Lower housing of a downward-looking navigation module, 200 a year. Datum: centre of the lid's top face, z up.

- Lid: 62 x 92, 4 thick, M2 threads at (±27.9, ±42.9). A lip under it reaches 1 mm into the case, with 0.1 mm play all round.
- Circuit board: 58 x 77, underside at z = -11.5, M2 screws at (±22, -15) and (±22, 32). Two plug sockets reach the wall at x = -31, y = -29 and 8, on tongues of the board 13 wide; it goes in from above.
- Lens: M12 x 0.5 at (0, -35), looking down. Its sensor board, 24 x 17, lies at z = -15, with M2 screws at (±9.5, -35).
- Inertial board: 15 x 10, M2 screws at (-26.2, -33) and (-16.2, -33). It must not shift against the image sensor.
- Laser ranger: 10 x 13, passes down at (23.25, -32.5) from a shoulder at z = -18. Its hood seats at z = -23.3, with M2 screws at (22.25, -42.7) and (22.25, -22.3).

The module sheds 7 W, outdoors, up to 40 °C. Keep it light.

Two sensors must keep their alignment while 7 W flows out, so I mill the case from 6061-T6 in two set-ups, from above and from below. Black anodising helps it radiate.

Image sensor and inertial sensor stand on one solid seat at z = -15. Forward of y = -10 the underside steps down from -19 to -23.3. That puts 8.3 mm of metal under the seat for the lens thread, and 5.3 mm under the ranger's floor for the hood's screws. Elsewhere walls and floor are 1 mm, and a 26 x 14 mm pocket lightens the thick part.

Four 5 mm bosses carry the circuit board. Their threads are 5.6 mm deep and stop short of the outer face. Socket notches, 14.5 mm wide, are open at the top, so the board drops straight in.

At the corners, reliefs from z = -11 down let the lid screws' heads sit inside the outline. The cavity steps round them, with 2.2 mm corners that a 4 mm cutter can make.

CAD program (FreeCAD, mm):

```python
"""Module case."""

import math
import FreeCAD as App
import Part
from FreeCAD import Vector

M2_CLEAR = 2.4
MODULE_W = 62
MODULE_L = 92
MODULE_R = 3
CASE_DEPTH, CHIN_DEPTH, CHIN_Y, CASE_WALL, SCALLOP, SCALLOP_Z = 19, 23.3, -10, 1, 5.8, -11
LID_T = 4
FLOOR_Z, CARRIER_Z, SENSOR_Z, POCKET_R, BOSS_D = CASE_WALL - CASE_DEPTH, -11.5, -15, 2.2, 5
CASE_SCREWS = [(a * (MODULE_W / 2 - 3.1), b * (MODULE_L / 2 - 3.1)) for a in (1, -1) for b in (1, -1)]
CARRIER_SCREWS = [(a * 22, y) for a in (1, -1) for y in (-15, 32)]
CARRIER_SOCKETS = {"aircraft": -29, "service": 8}
SOCKET_NOTCH = 14.5
SOCKET_SILL = CARRIER_Z - 0.3
CASE_THREAD = 5.6
LENS_Y = -35
LENS_THREAD = 12
SENSOR_BOARD, SENSOR_SCREW_X = (24, 17, 1), 9.5
TURRET = (15.5, 27)
TURRET_AT = ((MODULE_W - TURRET[0]) / 2, (TURRET[1] - MODULE_L) / 2)
TURRET_SCREWS = [(-1, -10.2), (-1, 10.2)]
RANGER = (10, 13)
RANGER_PLAY = 0.1
IMU_AT = (-21.2, -33)
IMU_SCREW_X = 5
CHIN_POCKET, CHIN_POCKET_Z = (26, 14), -21.7


def outline(points, r, z=0):
    """A face through (x, y) or (x, y, radius) with rounded corners."""
    corners, arcs = [Vector(p[0], p[1], z) for p in points], []
    for k, corner in enumerate(corners):
        before = (corner - corners[k - 1]).normalize()
        after = (corners[(k + 1) % len(corners)] - corner).normalize()
        radius = points[k][2] if len(points[k]) > 2 else r
        half = before.getAngle(after) / 2
        back = radius * math.tan(half)
        middle = corner + (after - before).normalize() * (radius / math.cos(half) - radius)
        arcs.append((corner - before * back, middle, corner + after * back))
    edges = []
    for (begin, middle, end), following in zip(arcs, arcs[1:] + arcs[:1]):
        edges.append(Part.Arc(begin, middle, end).toShape())
        edges.append(Part.LineSegment(end, following[0]).toShape())
    return Part.Face(Part.Wire(edges))


def rounded_rectangle(w, l, r, x=0, y=0, z=0):
    """A face centred on (x, y)."""
    return outline([(x + a * w / 2, y + b * l / 2) for a, b in ((-1, -1), (1, -1), (1, 1), (-1, 1))], r, z)


def both_sides(half):
    return [*half, *((-p[0], *p[1:]) for p in reversed(half))]


CHIN_SCREWS = [(TURRET_AT[0] + x, TURRET_AT[1] + y) for x, y in TURRET_SCREWS]
SENSOR_SCREWS = [(side * SENSOR_SCREW_X, LENS_Y) for side in (1, -1)] + [(IMU_AT[0] + side * IMU_SCREW_X, IMU_AT[1]) for side in (1, -1)]


def cavity(inset, z, pedestal=False):
    """The room in the case, which steps round the four corner screws, and below the sensors round the one seat that both stand on."""
    x, y = MODULE_W / 2 - inset, MODULE_L / 2 - inset
    corner = [(x - SCALLOP, -y), (x - SCALLOP, SCALLOP - y), (x, SCALLOP - y)]
    points = both_sides([*corner, *((a, -b) for a, b in reversed(corner))])
    if pedestal:
        points[-len(corner):] = [(-x, LENS_Y + 8), (SENSOR_BOARD[0] / 2 + 0.5, LENS_Y + 8), (SENSOR_BOARD[0] / 2 + 0.5, -y)]
    return outline(points, POCKET_R, z)


def scallops(z):
    """Reliefs for the corner screws' heads."""
    return [rounded_rectangle(2 * SCALLOP, 2 * SCALLOP, 2.5, a * MODULE_W / 2, b * MODULE_L / 2, z)
            for a in (1, -1) for b in (1, -1)]


def chin_pocket():
    """For lightness"""
    return rounded_rectangle(*CHIN_POCKET, POCKET_R, 0, CHIN_Y - 8.5, CHIN_POCKET_Z)


def ranger_room(z):
    return rounded_rectangle(RANGER[0] + 2 * RANGER_PLAY, RANGER[1] + 2 * RANGER_PLAY, POCKET_R, *TURRET_AT, z)


def hole(x, y, r, z=0, depth=CHIN_DEPTH + 1):
    """A drill that goes down from z, by default through the whole case."""
    return Part.makeCylinder(r, depth, Vector(x, y, z - depth))


case = rounded_rectangle(MODULE_W, MODULE_L, MODULE_R, z=-LID_T).extrude(Vector(0, 0, LID_T - CHIN_DEPTH))
case = case.cut(Part.makeBox(MODULE_W + 2, MODULE_L, CHIN_DEPTH, Vector(-MODULE_W / 2 - 1, CHIN_Y, -CASE_DEPTH - CHIN_DEPTH)))
for scallop in scallops(SCALLOP_Z):
    case = case.cut(scallop.extrude(Vector(0, 0, -CHIN_DEPTH)))
case = case.cut(cavity(CASE_WALL, SENSOR_Z).extrude(Vector(0, 0, -SENSOR_Z)))
case = case.cut(cavity(CASE_WALL, FLOOR_Z, pedestal=True).extrude(Vector(0, 0, -FLOOR_Z)))
case = case.removeSplitter()
for x, y in CARRIER_SCREWS:
    case = case.fuse(Part.makeCylinder(BOSS_D / 2, CARRIER_Z - FLOOR_Z, Vector(x, y, FLOOR_Z)))
case = case.removeSplitter()
case = case.cut(chin_pocket().extrude(Vector(0, 0, FLOOR_Z - CHIN_POCKET_Z)))
case = case.cut(ranger_room(FLOOR_Z).extrude(Vector(0, 0, -CHIN_DEPTH)))
for y in CARRIER_SOCKETS.values():  # for two JST GH sockets
    case = case.cut(Part.makeBox(4 * CASE_WALL, SOCKET_NOTCH, -SOCKET_SILL,
                                 Vector(-MODULE_W / 2 - 2 * CASE_WALL, y - SOCKET_NOTCH / 2, SOCKET_SILL)))

holes = [hole(0, LENS_Y, LENS_THREAD / 2)]
holes += [hole(x, y, M2_CLEAR / 2) for x, y in CASE_SCREWS]
holes += [hole(x, y, 1) for x, y in CHIN_SCREWS]
holes += [hole(x, y, 1, CARRIER_Z, CASE_THREAD) for x, y in CARRIER_SCREWS]
holes += [hole(x, y, 1, SENSOR_Z, CASE_THREAD) for x, y in SENSOR_SCREWS]
for drill in holes:
    case = case.cut(drill)

result = case.removeSplitter()
Part.show(result)
```
